This is the turntable of a four-colour hand printing press. Measure from the centre of its top face.

- It carries four hinged arms at 90°. Each has two brackets, held by M6 screws 80 and 118 mm out and 44.5 mm to either side of the arm's centre line. The brackets' feet reach 126 mm out and 52 mm to the side.
- Midway between the arms are four spring anchors, each on two M6 screws 62 mm out and 16 mm apart. Each anchor takes two springs of up to 460 N.
- Four rubber buffers, 20 x 50 x 10 mm, lie 69 mm out under the arms. Their tops must be 8 mm up.
- It turns on two 6204 bearings (47 mm outside, 14 mm wide), the upper face of one 4 mm down and the lower face of the other 40 mm down. Their inner rings are held 8 mm apart, and the balls must not be preloaded.
- Tipping moment: 16 Nm. A fixed beam passes 46 mm below.
- 2,000 a year; keep it light.

A broad plate with a deep hub, 2,000 times a year, suits a gravity die casting in A356, turned on the top and the bearing seats.

The plate is 280 mm across, as the brackets' corners reach 136 mm from the axis. Its 12 mm thickness gives the M6 screws deep threads in aluminium. Eight pockets underneath, 50 mm wide and 6 mm deep, lie between the screws and save about 0.2 kg.

The hub ends 40 mm down, 6 mm above the beam. Its seats are 46.98 mm, a press fit. The upper seat is 0.3 mm deeper than its bearing needs, so the spacer alone sets the distance between the rings. The hub's lower 18 mm are turned to 64 mm for the chuck.

Recesses 2 mm deep hold the buffers in place and leave 8 mm standing. Rim and hub have 2° of draft, and a 5 mm fillet joins hub and plate.

CAD program (CadQuery, mm):

```python
"""Disc."""

from math import cos, radians, sin, tan
import cadquery as cq

DISC_D = 280
DISC_T = 12
DISC_EDGE = 2
CAST_DRAFT = 2
HUB_D, HUB_L, HUB_BORE, HUB_FILLET, HUB_GRIP, HUB_GRIP_L = 70, 40, 42, 5, 64, 18
POCKET_AT, POCKET_D, POCKET_DEPTH = 107, 50, 6  # lighten the disc from below
BOSS_D, BOSS_H = 72, 1
MAIN_BEARING = (20, 47, 14)
SEAT_D = MAIN_BEARING[1] - 0.02
SEAT_SPARE = 0.3
CAP_T = 4
PIVOT_R = 99
PIVOT_H = 27
LUG_IN = 30.5
LUG_SCREW = 19
LUG_SCREW_OUT = 14
ANCHOR_R = 82
ANCHOR_PITCH = 16
ANCHOR_SCREW = 20
CORNER = 3
HEEL_DROP = 15
HEEL_BACK = 40
HEEL_T = 4
BUFFER_L, BUFFER_W, BUFFER_T, BUFFER_ROOM = 20, 50, 10, 1.5
BUFFER_R, BUFFER_SUNK = PIVOT_R - HEEL_BACK + BUFFER_L / 2, BUFFER_T - (PIVOT_H - HEEL_DROP - HEEL_T)


def turned(x, y, angle):
    a = radians(angle)
    return x * cos(a) - y * sin(a), x * sin(a) + y * cos(a)


def disc_screws():
    """Where the lugs and anchors are screwed on."""
    lugs = [(PIVOT_R + x, s * (LUG_IN + LUG_SCREW_OUT)) for s in (-1, 1) for x in (-LUG_SCREW, LUG_SCREW)]
    anchors = [turned(ANCHOR_R - ANCHOR_SCREW, s * ANCHOR_PITCH / 2, 45) for s in (-1, 1)]
    return [turned(x, y, 90 * k) for k in range(4) for x, y in lugs + anchors]


def circle_edge(radius):
    return lambda e: e.geomType() == "CIRCLE" and abs(e.radius() - radius) < 1e-3


width = MAIN_BEARING[2]
lean = tan(radians(CAST_DRAFT))
rim = DISC_D / 2 - DISC_T * lean
grip_z = HUB_GRIP_L - HUB_L
seat_z = -CAP_T - width - SEAT_SPARE

# half section of the disc with its hub, boss, bore and bearing seats
disc = (
    cq.Workplane("XZ")
    .polyline(
        [
            (HUB_BORE / 2, width - HUB_L),
            (SEAT_D / 2, width - HUB_L),
            (SEAT_D / 2, -HUB_L),
            (HUB_GRIP / 2, -HUB_L),
            (HUB_GRIP / 2, grip_z),  # turned true for the chuck
            (HUB_D / 2 - (-DISC_T - grip_z) * lean, grip_z),
            (HUB_D / 2, -DISC_T),
            (DISC_D / 2, -DISC_T),
            (rim, 0),
            (BOSS_D / 2, 0),
            (BOSS_D / 2 - 2 * BOSS_H, BOSS_H),
            (SEAT_D / 2, BOSS_H),
            (SEAT_D / 2, seat_z),
            (HUB_BORE / 2, seat_z),
        ]
    )
    .close()
    .revolve(360, (0, 0), (0, 1))
)
disc = disc.edges().filter(circle_edge(rim)).fillet(DISC_EDGE)
disc = disc.edges().filter(circle_edge(HUB_D / 2)).fillet(HUB_FILLET)

# seats of the buffers
seat = (
    cq.Workplane("XY", origin=(0, 0, -BUFFER_SUNK))
    .placeSketch(
        cq.Sketch()
        .rect(BUFFER_L + 2 * BUFFER_ROOM, BUFFER_W + 2 * BUFFER_ROOM)
        .vertices()
        .fillet(CORNER + BUFFER_ROOM)
    )
    .extrude(BUFFER_SUNK, taper=-10)
    .faces("<Z")
    .edges()
    .fillet(BUFFER_ROOM)
)
disc = disc.cut(
    cq.Workplane("XY").polarArray(BUFFER_R, 0, 360, 4).eachpoint(lambda loc: seat.val().moved(loc))
)

pocket = (
    cq.Workplane(
        obj=cq.Solid.makeCone(
            POCKET_D / 2, (POCKET_D - POCKET_DEPTH) / 2, POCKET_DEPTH, pnt=cq.Vector(0, 0, -DISC_T)
        )
    )
    .faces(">Z")
    .edges()
    .fillet(CORNER)
)
disc = disc.cut(
    cq.Workplane("XY").polarArray(POCKET_AT, 0, 360, 8).eachpoint(lambda loc: pocket.val().moved(loc))
)

disc = disc.cut(cq.Workplane("XY").pushPoints(disc_screws()).circle(3).extrude(-(DISC_T + 1)))

result = disc
```
